Each driven wheel of a 240 kg indoor vehicle hangs on an arm that swings 3.1° up and down. Design the arm's main member. All sizes are from the axle, with the arm level.

- Wheel gearbox: seats from inboard, 70 pilot, four M6 on an 84 circle, flange 96.
- Pivot: 185 ahead, 19 below. Its boss has a 26 mm seat. The bracket's floor is 21 below the pivot.
- Spring shelf: its underside is 10 above the axle and starts 80 behind it. The spring's rod is 115 behind, with a 25 mm rubber buffer round it under the shelf.
- Tyre: 150 across, its near side 21 outboard of the gearbox's seat, its middle 46.
- Keep 25 clear of the floor, 75 below.

Beyond its travel a wheel may carry 1,180 N. Sideways scrub reaches 177 N. Axle and pivot must be parallel. 240 a year.

Everything here bolts or welds to one vertical plane, so a flat plate is enough. I laser-cut it from 10 mm S235, then bore the gearbox and boss seats in one set-up, which makes axle and pivot parallel.

Ten millimetres gives both seats a useful length and leaves 11 to the tyre. The round body has a radius of 50: it surrounds the M6 holes and keeps the 25 of floor clearance. The pivot eye's radius of 19 clears the bracket's floor by 2.

The neck widens from the eye toward the axle. Just outside the boss it is about 41 deep. Scrub bends it there with 177 x 166 = 29 N m, about 43 MPa. The overloaded wheel, 41 outboard of the plate's middle, twists it with 48 N m. The scrub acts at the floor, 59 below the neck's middle, and can add 10 N m: about 51 MPa of shear in all. Bending and shear together come to about 98 MPa, and S235 yields at 235.

The tail ends 98 behind the axle. That gives the shelf 18 of seat for its welds and stays short of the buffer: by 4.5 with the arm level and by 3.3 at the bottom of its swing.

The part in CadQuery (millimetres):

```python
"""Swing arm. Flat on z = 0, the axle at the origin, the pivot toward -x."""

import math
import cadquery as cq

WHEEL_D = 150
AXLE_Z = WHEEL_D / 2
ARM_T = 10
GEARBOX_D = 70
GEARBOX_PCD = 84
PIVOT_Y = -185
PIVOT_Z = 56
BOSS_SEAT = 26
ARM_R, ARM_EYE_R, ARM_ROOT_R, TAIL_Y, TAIL_TOP, TAIL_LOW = 50, 19, 34, 98, 10, -14
CLEAR = {3: 3.4, 4: 4.5, 5: 5.5, 6: 6.6, 8: 9, 10: 11}
SIDES = (1, -1)

eye, root = cq.Vector(PIVOT_Y, PIVOT_Z - AXLE_Z), cq.Vector(0, TAIL_TOP)
span = root - eye
heading = math.atan2(span.y, span.x)
lean = math.asin((ARM_ROOT_R - ARM_EYE_R) / span.Length)
turns = [heading + s * (math.pi / 2 + lean) for s in SIDES]
above, below = (cq.Vector(math.cos(a), math.sin(a)) for a in turns)

arm = cq.Workplane("XY").circle(ARM_R).extrude(ARM_T)
arm = arm.union(cq.Workplane("XY").moveTo(eye.x, eye.y).circle(ARM_EYE_R).extrude(ARM_T))
arm = arm.union(
    cq.Workplane("XY")
    .polyline([eye + below * ARM_EYE_R, root + below * ARM_ROOT_R, root + above * ARM_ROOT_R, eye + above * ARM_EYE_R])
    .close()
    .extrude(ARM_T)
)
arm = arm.union(
    cq.Workplane("XY")
    .polyline([(0, -ARM_R + 6), (TAIL_Y, TAIL_LOW), (TAIL_Y, TAIL_TOP), (0, TAIL_TOP)])
    .close()
    .extrude(ARM_T)
)
arm = (
    arm.faces(">Z")
    .workplane(origin=(0, 0, ARM_T))
    .hole(GEARBOX_D)
    .polarArray(GEARBOX_PCD / 2, 0, 360, 4)
    .hole(CLEAR[6])
    .pushPoints([(eye.x, eye.y)])
    .hole(BOSS_SEAT)
)

result = arm
```
